On top of a robot's base, behind the turning column, is a hatch through which the motor is fitted and a backup battery is changed. It needs a lid.

Datum: the hatch's centre, with x along the arm.

- Hatch: 68 mm along x and 88 mm across, in a milled flat face. Four M3 threads at x = ±25, y = ±48 mm.
- Room on that face: a round flange begins 39 mm ahead of the centre; the casting's edges are 40 mm behind it and 52.5 mm to each side.
- The battery sits close under the hatch, so nothing may reach down into it.
- Someone may lean a hand on it: 200 N.
- It is opened every few years, in a clean indoor cell, and is in plain view beside a white painted casting.
- 300 a year.

With a battery just below and a flat face all round, a plain sheet does the job. I take 2 mm 5052 aluminium, cut by laser and painted white to match the casting. It doesn't rust if the paint is scratched at the screws.

The lid is 74 x 104 mm. That laps the hatch by 3 mm at front and rear and by 8 mm at the sides, where the screws are. It ends 2 mm short of the round flange and 0.5 mm inside the casting's sides. The corners are rounded to 5 mm.

A hand's 200 N in the middle of the 68 mm span bends it with 200 x 68 / 4 = 3,400 N mm. Spread over a strip as wide as the span, that is 75 MPa, under half of the sheet's yield.

Four 3.4 mm holes take M3 button screws from above, so one hex key opens it.

The model, in CadQuery:

```python
"""Base lid."""

import cadquery as cq

CLEAR = {2.5: 2.9, 3: 3.4, 4: 4.5, 5: 5.5, 6: 6.6, 8: 9}
SHEET = 2
LID, LID_SCREWS = (74, 104), (50, 96)


result = (
    cq.Workplane("XY")
    .rect(*LID)
    .extrude(SHEET)
    .edges("|Z")
    .fillet(5)
    .faces(">Z")
    .workplane(origin=(0, 0, SHEET))
    .rarray(*LID_SCREWS, 2, 2)
    .hole(CLEAR[3])
)
```
